A control panel has six push keys under one clear foil, 0.2 mm thick. The finger presses through the foil; the key passes the push on to a small switch on the board behind.

Depths are from the panel's front face, where the foil lies. The panel wall is 2 mm thick, with a 12 mm hole for each key. On the same axis stands the switch's round stem, 3.5 mm across, its end at depth 1.5. The switch's body starts at depth 7.5. Travel is 0.25 mm. The key must hold on its stem without rattling, and must not fall out of the front before the foil is on.

Indoor use, 5 to 35 °C. The quantity is 12,000 a year.

With only 0.25 mm of travel, the key's top has to lie flush with the panel. If it stood lower, the finger would stretch the foil before the switch moved.

The key is a small ABS cap, about 11 mm across in the 12 mm hole, so it runs free by at least 0.5 mm all round. A 14 mm flange behind the wall is wider than the hole and keeps the key in. It sits 1.6 mm behind the wall and 2.9 mm in front of the switch's body, so it touches neither during the stroke.

A six-sided socket, 3.3 mm across its flats, goes on the 3.5 mm stem. Only the middles of the flats crush, which gives a firm hold with little force and forgives small moulding errors. The socket ends at depth 1.5, so the stem pushes on solid material.

The top edge is rounded by 0.6 mm to spare the foil. The sides taper slightly, and the mould parts at the flange's back.

The model, in OpenSCAD:

```openscad
// Key. A cap on the stem of its switch, flush under the overlay.

$fn = 96;

KEY_D = 11;
KEY_H = 4.6;
FLANGE = 1.5;      // width of the flange around the key
FLANGE_TOP = -3.6;
TAPER = 0.1;       // the key narrows by this on the radius, up to its top
EDGE_R = 0.6;      // fillet of the top edge
STEM_FLAT = 1.65;  // from the axis to a flat
STEM_TOP = -1.5;

module key_body() {
    slope = atan(TAPER / -FLANGE_TOP);
    // centre of the fillet, tangent to the top and to the tapered side
    edge_x = KEY_D / 2 - TAPER - EDGE_R * (1 - sin(slope)) / cos(slope);
    steps = 24;

    rotate_extrude()
        polygon(concat(
            [
                [0, -KEY_H],
                [KEY_D / 2 + FLANGE, -KEY_H],
                [KEY_D / 2 + FLANGE, FLANGE_TOP],
                [KEY_D / 2, FLANGE_TOP]
            ],
            [for (i = [0 : steps])
                let (a = slope + (90 - slope) * i / steps)
                [edge_x + EDGE_R * cos(a), -EDGE_R + EDGE_R * sin(a)]],
            [[0, 0]]
        ));
}

difference() {
    key_body();

    // six flats crush on the round stem of 3.5
    translate([0, 0, -5.5])
        cylinder(r = STEM_FLAT / cos(30), h = STEM_TOP + 5.5, $fn = 6);
}
```
